We need the underside of a soft, air-driven leaf that curls its tip upward. This part closes the air chambers from below and must stretch while a firm roof above keeps its length. It also gives the leaf its silhouette: a kite with a blunt inlet end, sharp side corners and a pointed tip, within 170 x 100 mm.

Measure from the inlet edge, on the centre line. The chamber layer bonded on top is soft platinum-cure silicone (0.24 MPa at 100% strain). It is 12 mm wide at 6 mm, 72 mm at 78 mm and 3 mm at 131 mm. Its largest air passage is 53 x 11 mm, at 76 mm. Inlet adhesive lands ahead of its blunt end, from 5.4 mm, 13 mm wide.

Air reaches 40 kPa. Expect up to 4.5-fold stretch if a user overfills it. Show the part in the working pose: 50 degrees of curl, 104 mm radius at the underside, centred at 67 mm. Twenty a year; the pattern will change between lots.

The sheet has to be the part that gives way, so it is thin and soft: 1.5 mm of platinum-cure silicone, Shore A 15. That matches the chamber layer, so the two cure together, and a grade that tears at 7-fold leaves room above the 4.5-fold overfill.

It is cast level and laser-cut flat, which needs no tool when the outline changes. The curl in the drawn shape is elastic and comes from the air.

The kite is 150 mm long: 20 mm wide at the inlet, 90 mm at 79 mm, and 0.5 mm at the tip. This leaves a thin margin all round the chamber layer, 6 mm at the inlet for the adhesive to land on and 19 mm at the tip. The long edges are slightly hollow, by 1.2 mm ahead of the corners and 0.5 mm behind them. There are no holes, since the sheet must seal every chamber.

The part in CadQuery (millimetres):

```python
"""Base sheet, in its working pose.

s runs along the sheet from the inlet edge, on the centre line. The origin is on the underside where the curl begins,
at s = 21.95, so the inlet edge stands at x = -21.95; y runs across and z upward.
"""

import math
import cadquery as cq

SHEET_T = 1.5
SHEET = (0, SHEET_T)
LENGTH = 150
SHEET_OUTLINE = [(0, 20), (79, 90), (LENGTH, 0.5)]
SHEET_HOLLOWS = [1.2, 0.5]
CURL = 50  # from the inlet end to the tip
CURL_AT, CURL_R = 67, 104  # its middle, and its radius at the underside
CURL_CENTRE = cq.Vector(0, 0, CURL_R)


def curl_of(layer):
    """The radius of a layer's middle plane in the working pose, and the s at which its curl begins and ends."""
    underside, thickness = layer
    radius = CURL_R - underside - thickness / 2
    half = radius * math.radians(CURL) / 2
    return radius, CURL_AT - half, CURL_AT + half


def station(layer, s, h=0.0):
    """The plane that touches a layer at s in the working pose, h above its middle: x toward the tip, z upward."""
    radius, start, end = curl_of(layer)
    on_arc = min(max(s, start), end)
    slope = (on_arc - start) / radius
    along = cq.Vector(math.cos(slope), 0, math.sin(slope))
    up = cq.Vector(-math.sin(slope), 0, math.cos(slope))
    return cq.Plane(CURL_CENTRE - up * (radius - h) + along * (s - on_arc), xDir=along, normal=up)


def across(layer, s):
    """The plane that cuts a layer at s: x across it, y upward, z toward the tip."""
    place = station(layer, s)
    return cq.Plane(place.origin, xDir=(0, 1, 0), normal=place.xDir)


def strip(layer, first, last, width):
    """A straight-sided length of a layer, from before its curl to behind it."""
    _, start, end = curl_of(layer)
    stops = (first, start, CURL_AT, end, last)
    low, high = (
        [(p.x, p.z) for p in (station(layer, s, side * layer[1] / 2).origin for s in stops)] for side in (-1, 1)
    )
    return (
        cq.Workplane("XZ")
        .moveTo(*low[0])
        .lineTo(*low[1])
        .threePointArc(low[2], low[3])
        .lineTo(*low[4])
        .lineTo(*high[4])
        .lineTo(*high[3])
        .threePointArc(high[2], high[1])
        .lineTo(*high[0])
        .close()
        .extrude(width / 2, both=True)
    )


def long_edges(outline, hollows):
    """The two arcs on the +y side of an outline."""
    corners = [cq.Vector(s, width / 2, 0) for s, width in outline]
    edges = []
    for a, b, hollow in zip(corners, corners[1:], hollows):
        chord = (b - a).normalized()
        middle = (a + b) * 0.5 + cq.Vector(chord.y, -chord.x, 0) * hollow
        edges.append(cq.Edge.makeThreePointArc(a, middle, b))
    return edges


layer = SHEET
outline = SHEET_OUTLINE
hollows = SHEET_HOLLOWS
steps = 12

lofts = []
for edge in long_edges(outline, hollows):
    sections = []
    for k in range(steps + 1):
        point = edge.positionAt(k / steps)
        sections.append(cq.Workplane(across(layer, point.x)).rect(2 * point.y, 2 * layer[1]).val())
    lofts.append(cq.Workplane(obj=cq.Solid.makeLoft(sections)))

leaf = lofts[0].union(lofts[1]).intersect(strip(layer, -1, LENGTH + 1, LENGTH))

result = leaf
```
